A coloured piece closes the underside of a toy blaster's muzzle. Datum: the rear edge of the front collar, on the bore axis; x rearward, z up, in mm.

- Collar: its skirt, Ø46.6 inside, is open for 1.5 ahead of the datum. It is pressed on last, from the front.
- Two side shells: they leave the space below z 1.5 open from the collar to x 18.5. Behind that edge their inner surface has a radius of 20.4 about a line 0.7 below the axis.
- Inside: a Ø36.7 socket on the axis, to be cleared.
- The trim is offered up from below before the shells close.
- Loads: only a child's fingers and knocks. It must not come off, and no fixing may show.
- Needed: 200,000 a year, from a tool without slides.

Both neighbours arrive after the trim, so each can hold one end. At its top edge a front tab reaches 1.35 mm ahead under the collar's skirt, and a rear tab 2 mm under the shells; at the bottom, where the ends lean in, 0.6 and 1.4 mm of this are left. Neither needs a screw or cement.

The trim is an ABS trough, injection moulded and drawn off its open upper side. Its sections are half ellipses with a 2.3 mm wall. They lean slightly toward the waist for draft. The waist, 10.5 mm behind the collar, is the shallowest place at 22.1 mm below the axis, and both ends flare out from it. Inside, it still clears the socket.

There is 0.15 mm of play along the top, and at that height also to the collar and to the shells' rear edge; the lean widens these two gaps to 0.8 and 0.6 mm at the bottom. Four low ridges, 0.3 mm proud, decorate each flank and end 11 mm below the axis. The gate is on the rear tab, where the shells hide its scar.

The model, in CadQuery:

```python
"""Muzzle trim. The origin is on the bore axis, 9.5 mm ahead of the collar's rear edge; x runs rearward, z up."""

import cadquery as cq

WALL = 2
RIB = 1.2
PLAY = 0.15
REACH = 30  # past the widest shell
COLLAR_END = 9.5
HOOD_X, HOOD_R, HOOD_Z = 8, 22.4, -0.7
TRIM_END, TRIM_TOP, TRIM_WAIST, TRIM_DEPTH, TRIM_OVAL, TRIM_WALL = 28, 1.5, 20, 23.6, 2.3, 2.3
TRIM_RIDGES, RIDGE_FOOT = (13.5, 17, 20.5, 24), -11


def trim_section(x, depth, wall):
    """Half an ellipse at x, which leans toward the waist for draft."""
    plane = cq.Plane(origin=(x, 0, TRIM_TOP), xDir=(0, 1, 0), normal=(1, 0, (TRIM_WAIST - x) / 400))
    section = (
        cq.Sketch()
        .ellipse(depth - TRIM_OVAL, depth)
        .ellipse(depth - TRIM_OVAL - wall, depth - wall, mode="s")
        .push([(0, -REACH / 2)])
        .rect(2 * REACH, REACH, mode="i")
        .reset()
    )
    return cq.Workplane(plane).newObject([section.faces().val().moved(plane.location)])


def loft(sections, ruled=False):
    return cq.Solid.makeLoft([section.wires().val() for section in sections], ruled)


def depth(x):
    return TRIM_DEPTH + (x - TRIM_WAIST) ** 2 / 60


def above(z):
    return cq.Workplane("XY", origin=(0, 0, z)).box(4 * REACH, 4 * REACH, REACH, centered=(True, True, False))


tab = HOOD_R - HOOD_Z + TRIM_TOP - PLAY
ridges = cq.Workplane(
    obj=cq.Compound.makeCompound(
        [
            loft(
                [trim_section(x + flank, depth(x) + 0.3 - abs(flank) / 2, RIB) for flank in (-1.2, 0, 1.2)],
                ruled=True,
            )
            for x in TRIM_RIDGES
        ]
    )
).intersect(above(RIDGE_FOOT))
trim = cq.Workplane(
    obj=loft([trim_section(x, depth(x), TRIM_WALL) for x in (COLLAR_END + PLAY, TRIM_WAIST, TRIM_END - PLAY)])
)

result = (
    trim.union(ridges)
    .union(trim_section(HOOD_X + PLAY, tab, RIB).extrude(WALL))  # tab in the collar
    .union(trim_section(TRIM_END + WALL, tab - WALL, RIB).extrude(-3 * WALL))  # tab under the shells
    .cut(above(TRIM_TOP - PLAY))
)
```
